Twenty of these cut caked poultry litter on one rotor, which makes 1,200 a year. The rotor turns at 150 rpm, always the same way. Each blade is bolted flat to a 5 mm carrier arm by two M6 bolts, at 42 and 63 mm from the rotor's axis, and half of them sit on each face of the carriers. Discs of 112 mm radius roll on the concrete, and the blade must stay at least 10 mm inside that radius. Sideways, the nearest disc stands 55.5 mm from the carrier's face and the next carrier 113 mm, and the lane should be cut with as few gaps as possible. The rotor's tube is 40 mm across. A hard cake can put 200 N on a single blade, and grit wears the edges.

The blade has to reach sideways from its carrier to cut a lane, so it is an L: a 71 mm shank and a 54 mm leg, which stops 1.5 mm short of the disc and 5 mm short of the next carrier's blades. The outer face runs at 99 mm radius and its corners at 100 mm, 12 mm inside the discs.

It is laser cut from 4 mm C45, folded while soft with an 8 mm inside radius, then hardened to 48 HRC against grit. The edges are ground last. With 200 N at the leg's end the shank twists under 10.8 N m, about 74 N/mm² in a 30 x 4 mm section, which is little for hardened steel.

Both edges of the leg are ground at 25° to a 0.8 mm land. A blade turned over for the carrier's other face then still leads with a sharp edge, so one part serves both sides. The bevel starts 16 mm along, clear of the bend.

The model, in CadQuery:

```python
"""Blade. Sharp on both edges, so that it serves as a left and a right blade.

The leg's outer face is z = 0, 99 mm from the rotor's axis, and z points toward that axis. The face that lies on the carrier is x = 0.
"""

import math
import cadquery as cq

SIDES = (1, -1)
CLEARANCE = {3: 3.4, 4: 4.5, 5: 5.5, 6: 6.6, 8: 9, 10: 10.5}
BLADE_R = 99
BLADE_W = 30
BLADE_T = 4
BLADE_LEG = 54
BLADE_SHANK = 71
BLADE_BEND = 8
BLADE_BOLT_R = (42, 63)
BEVEL_START, BEVEL_LAND, BEVEL_ANGLE = 16, 0.8, 25


def blade_blank():
    """The blade before its edges are ground."""
    bend = BLADE_BEND + BLADE_T
    blank = (
        cq.Workplane("XZ")
        .moveTo(0, BLADE_SHANK)
        .lineTo(0, bend)
        .tangentArcPoint((bend, 0), relative=False)
        .lineTo(BLADE_LEG, 0)
        .lineTo(BLADE_LEG, BLADE_T)
        .lineTo(bend, BLADE_T)
        .tangentArcPoint((BLADE_T, bend), relative=False)
        .lineTo(BLADE_T, BLADE_SHANK)
        .close()
        .extrude(BLADE_W / 2, both=True)
    )
    holes = (
        cq.Workplane("YZ")
        .pushPoints([(0, BLADE_R - r) for r in BLADE_BOLT_R])
        .circle(CLEARANCE[6] / 2)
        .extrude(BLADE_T + 1, both=True)
    )
    return blank.cut(holes)


run = (BLADE_T - BEVEL_LAND) / math.tan(math.radians(BEVEL_ANGLE))
blade = blade_blank()
for s in SIDES:
    bevel = (
        cq.Workplane("YZ")
        .workplane(offset=BEVEL_START)
        .polyline([(s * BLADE_W / 2, BEVEL_LAND), (s * BLADE_W / 2, BLADE_T), (s * (BLADE_W / 2 - run), BLADE_T)])
        .close()
        .extrude(BLADE_LEG)
    )
    blade = blade.cut(bevel)

result = blade
```
